Design the end cap where power and water enter a floating spindle. Datum: the rear face of a steel flange, positive backwards; angles from the phase leads, anticlockwise seen from behind.

- Flange: leads emerge at radius 25.5, 0°; an earth screw stands at radius 24, 180°. Water passages of 5 mm lie on radius 28 at 90 and 270°. M4 threads on radius 31 at 60, 120, 240 and 300°; a 3 mm dowel at 105° stands 4 out.
- Shell: 80 outside, 74 inside, ending at 2. The cap must pass an 80.12 mm bore in assembly.
- Power socket, central: M16 x 1 stem, 6 long, with an insert reaching 2.5 further. Four 2 mm leads turn at 6.4 mm radius and need slack for wiring.
- Two M10 x 1 hose fittings, 7 mm stems, in line with the water passages.

Water is at 3 bar and must never reach the wiring, even if a seal fails. The cap must be earthed. Length up to 25 mm. 200 a year.

Wiring and water share one small cap, so their separation shapes it. An oval chamber, 58 by 24 and 16 deep, runs from the leads to the earth screw and gives the wires room to loop. An O-ring groove surrounds it. The water ports lie outside that groove, each with its own O-ring, so a failed water seal leaks towards the shell's seam and away from the wires.

The cap is 22 mm long. Behind the chamber 6 mm remains: 4.85 mm for the socket's thread and 1.15 mm for an O-ring recess under its flange. A 73.9 mm spigot enters the shell, and the 80 mm outside passes the assembly bore.

The screw holes are counterbored 8.5 mm to take toothed washers, which bite through the oxide skin and earth the cap. For the same reason the cap stays uncoated.

I turn it from 6061-T6 bar and mill the chamber, ports and grooves.

The part in CadQuery (millimetres):

```python
"""Rear cap."""

import math
import cadquery as cq

EDGE = 0.3
FINE = 1
POINT = 118  # drill point
CLEAR = {3: 3.4, 4: 4.5}
CORD, GLAND_W, GLAND_DEEP = 1.5, 2.1, 1.15  # O-rings and their face grooves
PIN_D = 3
BODY_D = 80
NOSE_X = -131
NOSE_L = 20
BAND_L = 15
BODY_CHAMFER = 2
SHELL_X, SHELL_L, REAR_CAP_L = NOSE_X + NOSE_L + BAND_L, 195, 20
END_X = SHELL_X + SHELL_L + REAR_CAP_L
SEAM = 0.3  # the cap seats on the flange, so a gap is left between it and the shell's end
WATER_R = 28
WATER_D = 5
WATER_M = 10
WATER_TAP = (9, 11)
REAR_BEARING_X = 62
JACKET_X = -92
JACKET_L = 181
SHELL_STEP_D = 74
JACKET_END_X = JACKET_X + JACKET_L
END_SCREW_R = 31
CAP_SCREW_AT = (60, 120, 240, 300)
DOWEL_AT = 105
WATER_AT, WATER_SEAL_D = (90, 270), WATER_D + 2 * CORD
SEAT_X, SEAT_FLANGE_T = REAR_BEARING_X - 1, 8
HUB_L = JACKET_END_X - SEAT_X
SEAT_L = HUB_L + SEAT_FLANGE_T
CAP_X = SEAT_X + SEAT_L
CAP_L, CAP_SPIGOT_L, CAP_SCREW_Z = END_X - CAP_X, SHELL_X + SHELL_L + SEAM - CAP_X, 6
CHAMBER = (58, 24, 16)  # wiring chamber: length, width, depth
CHAMBER_SEAL_ID = 49  # an O-ring round the chamber; the water ports lie outside it, so that a leak weeps out at the seam
CHAMBER_RUN = CHAMBER[0] - CHAMBER[1]
CHAMBER_SEAL_R = (CHAMBER_SEAL_ID + CORD) / 2 - CHAMBER_RUN / math.pi
CAP_SCREW_BORE = 8.5  # takes a toothed washer, which earths the cap through its screw
SOCKET_M = 16
SOCKET_SEAL_ID = 17
SOCKET_SEAL_D = SOCKET_SEAL_ID + 2 * CORD + 0.2
CAP_OUT = [(SHELL_STEP_D - 0.1, 0, EDGE), (SHELL_STEP_D - 0.1, CAP_SPIGOT_L), (BODY_D, CAP_SPIGOT_L, EDGE), (BODY_D, CAP_L, BODY_CHAMFER)]
CAP_IN = [(SOCKET_M, 0), (SOCKET_M, CAP_L - GLAND_DEEP, EDGE), (SOCKET_SEAL_D, CAP_L - GLAND_DEEP), (SOCKET_SEAL_D, CAP_L)]


def polar(radius, angle):
    return radius * math.cos(math.radians(angle)), radius * math.sin(math.radians(angle))


def spots(radius, angles):
    return [polar(radius, a) for a in angles]


def contour(outside, inside):
    """The half section (radius, z) between two outlines, with its corners chamfered."""
    corners = [(c[0] / 2, c[1], c[2] if len(c) > 2 else 0) for c in outside + inside[::-1]]
    points = []
    for before, (r, z, size), after in zip(corners[-1:] + corners, corners, corners[1:] + corners[:1]):
        for other in (before, after) if size else ():
            share = size / math.dist((r, z), other[:2])
            points.append((r + (other[0] - r) * share, z + (other[1] - z) * share))
        if not size:
            points.append((r, z))
    return points


def turned(outside, inside):
    return cq.Workplane("XZ").polyline(contour(outside, inside)).close().revolve(360, (0, 0, 0), (0, 1, 0))


def point_height(d, angle=POINT):
    return d / 2 / math.tan(math.radians(angle / 2))


def turned_tool(outline):
    """The room of a hole along +Z with this outline, to subtract."""
    return turned(outline, [(0, 0)])


def drill_end(d, depth):
    return [(d, depth), (0, depth + point_height(d))]


def drilled(d, depth):
    return turned_tool([(d, 0), *drill_end(d, depth)])


def tapped(size, depths, pitch):
    core = size - pitch
    return turned_tool([(size, 0), (size, depths[0]), (core, depths[0]), *drill_end(core, depths[1])])


DOWEL_HOLE = (PIN_D + 0.2, 5)

chamber = cq.Workplane("XY").slot2D(*CHAMBER[:2]).extrude(CHAMBER[2])
groove_out, groove_in = 2 * CHAMBER_SEAL_R + GLAND_W, 2 * CHAMBER_SEAL_R - GLAND_W
groove = (
    cq.Workplane("XY")
    .slot2D(CHAMBER_RUN + groove_out, groove_out)
    .slot2D(CHAMBER_RUN + groove_in, groove_in)
    .extrude(GLAND_DEEP)
)
water_seals = cq.Workplane("XY").pushPoints(spots(WATER_R, WATER_AT)).circle(WATER_SEAL_D / 2).extrude(GLAND_DEEP)

cap = (
    turned(CAP_OUT, CAP_IN)
    .cut(chamber)
    .cut(groove)
    .faces(">Z")
    .workplane(origin=(0, 0, 0))
    .pushPoints(spots(END_SCREW_R, CAP_SCREW_AT))
    .cboreHole(CLEAR[4], CAP_SCREW_BORE, CAP_L - CAP_SCREW_Z)
    .faces(">Z")
    .workplane(origin=(0, 0, 0))
    .pushPoints(spots(WATER_R, WATER_AT))
    .hole(WATER_D)
    .cut(water_seals)
)

water_tap = tapped(WATER_M, WATER_TAP, FINE).rotate((0, 0, 0), (1, 0, 0), 180)
for x, y in spots(WATER_R, WATER_AT):
    cap = cap.cut(water_tap.translate((x, y, CAP_L)))

cap = cap.cut(drilled(*DOWEL_HOLE).translate((*polar(END_SCREW_R, DOWEL_AT), 0)))

result = cap
```
